- The moving upper half of a hydraulic prosthetic knee, for a wearer of 150 kg; 2,000 a year.
- Datum: the knee axis; y to the rear, z up.
- Turns 135 degrees on an 18 mm axle, on two needle bearings 24 mm outside and 14 mm long. It runs between fixed faces 40.4 mm apart, with a thrust washer 32 x 1.5 mm at each.
- On top, at y 5, z 23.5: the shoulder of a pyramid with an 18 mm spigot 10 mm long, clocked by a 5 x 36 mm cross pin.
- At y 24.5, z 11.5: a piston rod's eye, 12 mm wide and 7.5 mm in radius, on a pin 7.97 x 28.4 mm. It pushes with up to 7.85 kN. The rod is 10 mm thick from 15 mm below the pin on, and its lower pivot is at y -5, z -177.
- Straight, the head must land on rubber pads at z 13.5, then on a metal ledge at z 13.0, both between y -24 and -17.6.
- An arc magnet of 15 mm inner radius is bonded round the axis.

Seen from the side, one outline holds everything, so I mill it from 7075 plate, 40 mm thick, and bore it across.

The hub's radius is 15 mm, to suit the magnet. That leaves 3 mm round the bearings, but only 1 mm between their bore and the floor of the spigot's seat. Recesses 1.5 mm deep take the thrust washers.

The rear lever is a fork with a 12.3 mm slot. As the knee folds, the rod swings up behind the head, so the slot is open below, behind and, from y 20 on, through the top. The cheeks are drawn in to 32 mm across for the short pin, with countersinks for its end screws. Each still bears on 8 mm of the pin: 7,850 / (2 x 8 x 7.95) = 62 MPa.

In front a nose with its underside at z 13.5 touches the rubber first, and the ledge half a millimetre later, so that the rod is spared that blow. For that the slot's front wall, at y 16.7 beside the spigot's seat, steps forward to y 16.0 below z 10. The rod clears its lower edge by 0.7 mm on the straight knee, and still by 0.3 mm at the ledge. A wall at y 16.7 all the way down would clear the rod by only 0.07 mm, meet it once the rubber has given 0.1 mm, and overlap it by 0.3 mm at the ledge. The spigot's seat is bored 10.5 mm deep with a flat floor, since the point of an 18 mm drill would break into the bearings' bore. Anodising follows.

The part in CadQuery (millimetres):

```python
"""Knee head C."""

import cadquery as cq
from math import acos, atan2, cos, hypot, pi, sin

PRESS = 0.02
CUP_PRESS = 0.03
SIDES = (1, -1)
SPIGOT_D = 18
SPIGOT_L = 10
CROSS_PIN = (5, 36)

PIN_D = 7.97
END_SCREW_HEAD = 11.2
PIN_SEAT = PIN_D - PRESS
EYE_SLOT = 12.3

KNEE_SEAT = 23.5
HEAD_X = 20
LEVER_X = 16
HUB_R = 15
PYLON_Y, LEVER = 5, (24.5, 11.5)
NOSE_LEVEL = 13.5
KNEE_HEAD = [(0, 0, HUB_R), (*LEVER, 8), (LEVER[0], KNEE_SEAT - 3, 3), (-21.5, KNEE_SEAT - 2, 2), (-22.5, NOSE_LEVEL + 1, 1), (-17, NOSE_LEVEL - 3, -3)]
LEVER_SLOT = [(16, 10), (16.7, 21.5), (20, 30)]  # y of the front wall, and top, of each of its steps; the lowest keeps clear of the rod until the nose meets the ledge
NEEDLE_BEARING = (18.02, 24, 14)
HUB_WASHER = (18.25, 32, 1.5)  # takes the side load from the head's hub to the fixed face beside it, past the needle bearing's cup
HUB_X = HEAD_X - HUB_WASHER[2]


def belt(plane, circles):
    """An outline that wraps anticlockwise round circles (x, y, radius); a negative radius is a hollow."""
    spans = []
    for (x0, y0, r0), (x1, y1, r1) in zip(circles, circles[1:] + circles[:1]):
        out = atan2(y1 - y0, x1 - x0) - acos((r0 - r1) / hypot(x1 - x0, y1 - y0))
        spans.append(((x0 + r0 * cos(out), y0 + r0 * sin(out)), (x1 + r1 * cos(out), y1 + r1 * sin(out)), out))
    outline = cq.Workplane(plane).moveTo(*spans[-1][1])
    for (x, y, r), before, after in zip(circles, spans[-1:] + spans, spans):
        turn = (after[2] - before[2]) % (2 * pi) if r > 0 else -((before[2] - after[2]) % (2 * pi))
        middle = before[2] + turn / 2
        outline = outline.threePointArc((x + r * cos(middle), y + r * sin(middle)), after[0]).lineTo(*after[1])
    return outline.close()


def box(x0, x1, y0, y1, z0, z1):
    return cq.Workplane("XY").box(x1 - x0, y1 - y0, z1 - z0, centered=False).translate((x0, y0, z0))


def seat(body, at, out):
    """The body with a hole's centre picked at a point, on a plane that faces out."""
    x_dir = (1, 0, 0) if out[2] else (0, 1, 0)
    return body.copyWorkplane(cq.Workplane(cq.Plane(at, x_dir, out))).pushPoints([(0, 0)])


head = belt("YZ", KNEE_HEAD).extrude(HEAD_X, both=True)

for s in SIDES:
    x0, x1 = sorted((s * LEVER_X, s * HEAD_X))
    relief = box(x0, x1, LEVER[0] - 10, 50, -30, LEVER[1] + 10)
    head = head.cut(relief.edges("|X").edges("<Y").edges(">Z").fillet(5))
    x0, x1 = sorted((s * HUB_X, s * HEAD_X))
    head = head.cut(cq.Workplane("YZ", origin=(x0, 0, 0)).circle((HUB_WASHER[1] + 1) / 2).extrude(x1 - x0))

for y, top in LEVER_SLOT:
    head = head.cut(box(-EYE_SLOT / 2, EYE_SLOT / 2, y, 50, -40, top).edges("|Y").fillet(2.6))

head = seat(head, (0, PYLON_Y, KNEE_SEAT), (0, 0, 1)).cskHole(SPIGOT_D, SPIGOT_D + 1, 90, SPIGOT_L + 0.5)

for s in SIDES:
    out = (s, 0, 0)
    # the cross pin's seats open into the washers' seats
    head = seat(head, (s * HEAD_X, PYLON_Y, KNEE_SEAT - SPIGOT_L / 2), out).cboreHole(
        CROSS_PIN[0] - PRESS, CROSS_PIN[0] + 2, HUB_WASHER[2], HEAD_X - SPIGOT_D / 2 + 0.5
    )
    head = seat(head, (s * LEVER_X, *LEVER), out).cskHole(PIN_SEAT, END_SCREW_HEAD, 90, LEVER_X - EYE_SLOT / 2)
    head = seat(head, (s * HUB_X, 0, 0), out).cskHole(NEEDLE_BEARING[1] - CUP_PRESS, NEEDLE_BEARING[1] + 0.6, 90, HUB_X)

result = head
```
